Used pipette tips, wet with cell medium, fall into an open bin that a technician lifts out, empties and disinfects. This part closes one end of the bin's bent trough, which is 1.5 mm stainless steel 304, 100 mm wide and 70 mm high outside, with 3 mm outer radii at its lower corners. Measured from the deck under the bin, locating pins 12 mm high stand 0.5 mm outside the end's face. The filled bin weighs about 0.7 kg and may be lifted by one end with gloved fingers. Each bin has two ends, so 80 are needed a year.

A separate handle would need another piece and another weld, so the grip is an opening in the plate itself. The blank is 1.5 mm 304, the same sheet as the trough, which allows a continuous weld and stands up to disinfectant.

Its outline follows the trough: 100 × 70 mm with 3 mm lower corners. The upper corners have a 1 mm radius. The grip is a round-ended slot, 60 × 16 mm, for gloved fingertips. Its centre lies 14 mm below the top, which leaves a 6 mm band to lift by. If that band carries 7 N as a simple beam over 60 mm, its stress is 7 × 60 / 4 / 8.8 = 12 MPa.

The slot's lower edge is 48 mm above the deck, so tips must be emptied before they reach it. The laser cuts everything in one pass, and the piece stays flat. Left sharp, the edges of the slot and of the top could cut a glove that is wet from used tips. An edge-rounding machine therefore rounds all the blank's edges to 0.3 mm on both faces before the plate is welded in. Along the seam this leaves a groove 0.3 mm deep, which the weld fills.

CAD program (CadQuery, mm):

```python
"""Bin end. Datum: on the floor, 220 below the deck, under the middle of the cabinet; y from the plate's front face."""

import cadquery as cq

SKIN = 1.5
DECK_TOP = 220
BIN = ((-140, -40), (22, 138), (DECK_TOP, 290))
BIN_GRIP = (60, 16, 14)
BIN_EDGE = 0.3


def mid(span):
    return (span[0] + span[1]) / 2


def size(span):
    return span[1] - span[0]


def trough_end(xs, zs):
    return (
        cq.Workplane("XZ", origin=(mid(xs), 0, mid(zs)))
        .rect(size(xs), size(zs))
        .extrude(-SKIN)
        .edges("|Y and <Z")
        .fillet(2 * SKIN)
        .edges("|Y and >Z")
        .fillet(1)
    )


def make_bin_end():
    grip = (
        cq.Workplane("XZ", origin=(mid(BIN[0]), 0, BIN[2][1] - BIN_GRIP[2]))
        .slot2D(*BIN_GRIP[:2])
        .extrude(-SKIN)
    )
    return (
        trough_end(BIN[0], BIN[2])
        .cut(grip)
        .edges("not |Y")
        .fillet(BIN_EDGE)  # on both faces, for gloved fingers
    )


result = make_bin_end()
```
